A small pin drives the moving blade of our grass shears. Heights are from the face where the two blades rub, positive upward.

Its upper part sits in the arm of a glass-filled nylon plunger, in a 5.0 mm through hole from 12.9 to 29.9 mm. Its lower end works in a slot of the moving blade, which lies from 0 to -1.9 mm. The slot is 4.0 mm wide, and the pin slides about 1.2 mm along it at each cut. Only a spring at the pivot holds this blade up, with about 40 N. It gives about 2.4 mm before its coils touch, and the blade can drop as far. The blade can also tip about its heel, up to 24.5 mm from the pin, but only by about 4 degrees, as its 6 mm hole then binds on the 5.85 mm pivot bolt. On the way down the pin passes the side wall of the head, 3.4 mm from its centre line, and the edge of the fixed blade, 5 mm from its centre line.

With a twig jammed, the blade pushes sideways with 540 N. The pin must not loosen in the nylon or wear fast in the slot, where there is grit and water. We need 100,000 a year.

The load acts 13.9 mm below the arm: 540 N x 13.9 mm = 7.5 N m, which is about 600 MPa in a 5 mm shank. Plain wire would bend, so the pin is bolt steel 23MnB4, cold headed, hardened to 36 HRC (about 1,100 MPa) and zinc plated. The hardness also helps against grit in the slot.

The foot is 3.85 mm thick, which leaves 0.15 mm in the slot. It reaches 1.3 mm below the blade, which is 3.2 mm below the face where the blades rub, and the blade slips off only if it drops by all of that. A twig that forces the blades apart can push the blade down by 2.4 mm, until the spring's coils touch, or tip it until its hole binds on the pivot bolt, which is 24.5 mm x sin 4° = 1.7 mm at the pin. At least 0.8 mm of the foot stays in the slot, so the blade cannot slip off it. Its bending arm is short, so it can be thinner than the shank.

The shank enters the arm by 14.5 mm. A plain press fit in nylon would creep loose, so it is knurled 0.4 mm over the hole and pressed in hot, and the nylon flows into the knurl. Both ends are chamfered. A 5.8 mm collar stands between foot and shank, clear of the fixed blade's edge and 0.5 mm clear of the head's wall.

The model, in CadQuery:

```python
"""Blade pin."""

import cadquery as cq

SEAT_Z = -20.5
PIN_TOP = 5
PIN_D, COLLAR_D, COLLAR_Z = 5, 5.8, 1
FOOT_D, FOOT_L, PIN_TIGHT = 4, 3.2, 0.04
BLADE_T = 1.9
BLADE_PLAY = 0.15
SHEAR_Z = SEAT_Z - BLADE_T


def blade_pin_profile():
    """The foot runs in the blade's ear, and the shank sits in the plunger's arm."""
    # It holds by a knurl 0.4 larger than the hole; drawn plain
    r, foot, top = (PIN_D + PIN_TIGHT) / 2, (FOOT_D - BLADE_PLAY) / 2, PIN_TOP - SHEAR_Z
    return [(0, -FOOT_L), (foot - 0.4, -FOOT_L), (foot, 0.4 - FOOT_L), (foot, COLLAR_Z), (COLLAR_D / 2, COLLAR_Z),
            (COLLAR_D / 2, COLLAR_Z + 1), (r, COLLAR_Z + 1.5), (r, top - 0.8), (r - 0.4, top), (0, top)]


profile = blade_pin_profile()

result = cq.Workplane("XZ").polyline(profile).close().revolve(360, (0, 0), (0, 1))
```
